The heads of a surgical robot's arms knock against each other and against trolleys while they are being set up. Each needs a cheap front plate that takes the scratches and can be changed in a minute.

Heights are from the head's underside:
- The head's front is flat, 82 mm wide, from 40 to 122 mm high, with 3 mm radii on its upright edges.
- It has four M3 threads, 5.5 mm deep, 22 mm to each side of the middle at heights 54 and 112 mm.
- Below 40 mm a separate round drum stands further forward. It must come off without disturbing the plate.
- The plate is wiped with disinfectant and must not catch drapes.
- Four a year.

The plate carries no load, only scratches, so it should be the cheapest thing that lies flat: 1.5 mm 5052 sheet, laser-cut and painted, with no bends. A spare costs minutes to cut.

It is 76 mm wide on an 82 mm front. That leaves 3 mm at each side, so it ends where the head's edge radius begins and doesn't overhang as a lip that could catch a drape. Its lower edge is at 41 mm, 1 mm above the drum, so the drum can be taken down with the plate in place. The top is flush with the head at 122 mm, and the corners are rounded to 3 mm.

The rim stands 1.5 mm proud of the head, where an edge left square from the laser could snag a drape or cut a glove. So the front edge has a 0.3 mm chamfer all round, filed or scraped ahead of painting.

Four 3.4 mm holes match the M3 threads. Button-head screws suit them, as their low round heads wipe clean.

CAD program (CadQuery, mm):

```python
"""Head face."""

import cadquery as cq

SKIN = 1.5
EDGE_BREAK = 0.3  # the chamfer on cut edges that a hand meets
DRUM_H = 40
HEAD_W = 82
HEAD_TOP = 122
HEAD_FACE_SCREWS = [(y, z) for y in (-22, 22) for z in (54, 112)]
CLEAR = {1.6: 1.8, 2: 2.4, 3: 3.4, 4: 4.5, 5: 5.5, 6: 6.6, 8: 9, 10: 11, 12: 13.5}

face = (
    cq.Workplane("YZ")
    .center(0, (DRUM_H + 1 + HEAD_TOP) / 2)
    .rect(HEAD_W - 2 * 3, HEAD_TOP - DRUM_H - 1)
    .extrude(SKIN)
    .edges("|X")
    .fillet(3)
    .faces(">X")
    .edges()
    .chamfer(EDGE_BREAK)  # the front rim, so that it catches no drape or glove
)
screw_holes = cq.Workplane("YZ").pushPoints(HEAD_FACE_SCREWS).circle(CLEAR[3] / 2).extrude(SKIN)

result = face.cut(screw_holes)
```
